These sheets, stacked 7.7 mm high, make the core of a robot joint's motor. The core sits on an aluminium sleeve of 47.9 mm diameter with a flat 23.65 mm from the axis, which fixes its angle. Outside it 28 magnets turn, with their inner faces 31 mm from the axis. The winding has 24 coils, one a tooth, each of 16 turns of 0.56 mm wire building up 1.65 mm on either side; 0.2 mm of insulation goes on the slot walls first. At full speed the field alternates at 535 Hz, and peak torque is 1.55 N m. 20,000 joints are built a year.

At 535 Hz eddy currents matter, so the sheet is 0.35 mm thick, grade M270-35A, and 22 make a stack. 440,000 a year pays for a progressive die. The strip comes with self-bonding varnish, so the stack needs no rivets or welds that would bridge the sheets.

The outside is 61.2 mm, which leaves a 0.4 mm air gap. Teeth are 2.8 mm wide. Each tooth's flux splits in two at its foot, so a yoke of 1.5 mm, just over half a tooth, carries it. Near the yoke two coils of 1.65 mm then still fit in one slot with about 0.3 mm between them.

The shoes spread to 6.2 mm to gather flux from the magnets. The 1.7 mm left between them lets the wire in, even after the insulation. Slot corners have 0.2 mm radii for the punch. The 48 mm bore has a flat at 23.7 mm that matches the sleeve's.

The part in CadQuery (millimetres):

```python
"""Stator lamination."""

import math
import cadquery as cq

SLOTS = 24
LAMINATION_T = 0.35
STATOR_D = 61.2
STATOR_BORE = 48
STATOR_FLAT_X = 23.7
YOKE_X = 25.5
TOOTH_W = 2.8
SHOE_X = 29.8
SHOE_W = 6.2
SHOE_RISE = 0.1
PUNCH_R = 0.2


def polar(radius, angle):
    return radius * math.cos(math.radians(angle)), radius * math.sin(math.radians(angle))


def turned(point, angle):
    return polar(math.hypot(*point), math.degrees(math.atan2(point[1], point[0])) + angle)


def slot_corners():
    """The slot between the first two teeth as corners (x, y); it runs out past the shoes."""
    pitch, tooth, shoe = 360 / SLOTS, TOOTH_W / 2, SHOE_W / 2
    side = [(YOKE_X, tooth), (SHOE_X, tooth), (SHOE_X + SHOE_RISE, shoe), (STATOR_D / 2 + 1, shoe)]
    return side + [turned((x, -y), pitch) for x, y in reversed(side)]


slot = (
    cq.Workplane("XY")
    .polyline(slot_corners())
    .close()
    .extrude(LAMINATION_T)
    .edges("|Z")
    .fillet(PUNCH_R)
)
slots = (
    cq.Workplane("XY")
    .polarArray(0, 0, 360, SLOTS)
    .eachpoint(lambda loc: slot.val().moved(loc))
)

flat_y = math.sqrt((STATOR_BORE / 2) ** 2 - STATOR_FLAT_X**2)
lamination = (
    cq.Workplane("XY")
    .circle(STATOR_D / 2)
    .moveTo(STATOR_FLAT_X, flat_y)
    .threePointArc((-STATOR_BORE / 2, 0), (STATOR_FLAT_X, -flat_y))
    .close()
    .extrude(LAMINATION_T)
    .cut(slots)
)

result = lamination
```
